- The hidden bone of a robot waiter's leg; two of them carry the whole upper figure and its tray.
- It stands between two level 8 mm steel flanges, 76 mm square: the lower one's top is 199 mm above the floor, the upper one's underside 876 mm. Each has a 24 mm hole in its middle.
- Up to four cables of 4 mm run from one flange's hole to the other, out of sight.
- Plastic leg shells surround it and leave a circle of 110 mm. Their ribs grip it and must not turn on it.
- Load on each: 150 N down, and 75 N m at the foot when someone pushes the figure's shoulder from behind while its tray is full.
- Dry, indoors. 240 a year.

A hollow section does both jobs, carrying the figure and hiding the cables. I take square steel tube, 40 × 40 × 2 mm, sawn square to 677 mm, the distance between the flanges.

Round tube would carry the load as well, but the shells' ribs could turn on it. Flats stop that without a key or a screw. The 36 mm inside is wider than the flanges' 24 mm holes, so the tube's ends leave both holes clear for the cables.

At the foot, 75 N m gives 75,000 / 3,475 = 22 MPa, far below the steel's 235. Strength would allow a smaller tube, but a figure that sways looks unsafe with soup on its tray, and the shells have room for this one. The ends stay plain: the flanges are welded on, and powder coat covers the welded leg.

The model, in OpenSCAD:

```openscad
// Upright. Origin: the middle of its lower end, 199 mm above the floor.

$fn = 96;

HEAVY = 8;
TOP_Z = 185;
TOP_T = 6;
TUBE = 40;
TUBE_WALL = 2;
TUBE_R = 4;
HIP_PLATE_Z = 884;
UPRIGHT_Z0 = TOP_Z + TOP_T + HEAVY;
UPRIGHT_Z1 = HIP_PLATE_Z - HEAVY;
length = UPRIGHT_Z1 - UPRIGHT_Z0;
wall = TUBE_WALL;

module rounded_square(size, r) {
    offset(r = r)
        square(size - 2 * r, center = true);
}

module tube() {
    linear_extrude(height = length)
        difference() {
            rounded_square(TUBE, TUBE_R);
            rounded_square(TUBE - 2 * wall, TUBE_R - wall);
        }
}

tube();
```
